- The lower bearing housing of a connecting rod that shakes a potato digger's basket at 540 rpm.
- It runs on a crank pin with two sealed 6205 bearings, each 25 x 52 x 15 mm, side by side. Datum: the bearings' axis and their front face.
- The crank pin has a 31 mm shoulder in front of the bearings, and the crank web's face is 18 mm ahead of the datum face. The bearings go in from behind.
- Two lugs, 8 mm thick and 34 mm wide, are welded on top with their inner faces 22 mm apart. Their cross bolt lies 56 mm above the axis and midway along the two bearings.
- Load: 5 kN up and down, reversing each turn.
- 1,000 a year, working in dust and wet soil.

This is a sleeve that must stay round after two lugs have been welded to it. I turn it from thick S355 tube to 76 mm outside, which leaves a 12 mm wall round the bearings, and bore the seat after welding.

The seat is 51.98 mm, a 0.02 mm press, so that the outer rings do not hammer under the reversing load. A 5 mm lip at the front, with a 44 mm bore, stops the bearings and clears the pin's shoulder. A circlip groove behind them holds them in. The whole sleeve is 40 mm long and ends 13 mm short of the crank web.

A rim of 85 mm diameter and 3 mm width runs round the front. The lugs butt against it, which sets them midway along the bearings without measuring. Zinc plating follows welding.

CAD program (OpenSCAD, mm):

```openscad
/* Big end. z runs backward from the lip's front face; the bearings' front face, the datum, is at z = 5. */

$fn = 96;

ROD_BEARING = [25, 52, 15];
SEAT_GRIP = 0.02;
LIP = 5;
LIP_HEIGHT = 4;
BIG_END_D = 76;
BIG_END_LENGTH = 40;
BIG_END_RIM = [85, 3];
ROD_CLIP = [55, 2.15, 2];

ROD_CLIP_AT = LIP + 2 * ROD_BEARING[2];
end = 1.0;
edge = 0.5;
seat = ROD_BEARING[1] - SEAT_GRIP;
bore = round(seat) - 2 * LIP_HEIGHT;
eps = 0.01;

// disc on z = 0, chamfered by bottom and top
module disc(d, h, bottom = 0, top = 0) {
    r = d / 2;
    rotate_extrude()
        polygon([
            [0, 0],
            [r - bottom, 0],
            if (bottom > 0) [r, bottom],
            [r, h - top],
            if (top > 0) [r - top, h],
            [0, h]
        ]);
}

module rim() {
    disc(BIG_END_RIM[0], BIG_END_RIM[1], bottom = end, top = edge);
}

module clip_groove() {
    translate([0, 0, ROD_CLIP_AT])
        cylinder(d = ROD_CLIP[0], h = ROD_CLIP[1]);
}

difference() {
    union() {
        rim();
        translate([0, 0, BIG_END_RIM[1] / 2])
            disc(BIG_END_D, BIG_END_LENGTH - BIG_END_RIM[1] / 2, top = end);
    }
    translate([0, 0, -eps])
        cylinder(d = bore, h = BIG_END_LENGTH + 2 * eps);
    translate([0, 0, LIP])
        cylinder(d = seat, h = BIG_END_LENGTH - LIP + eps);
    clip_groove();
}
```
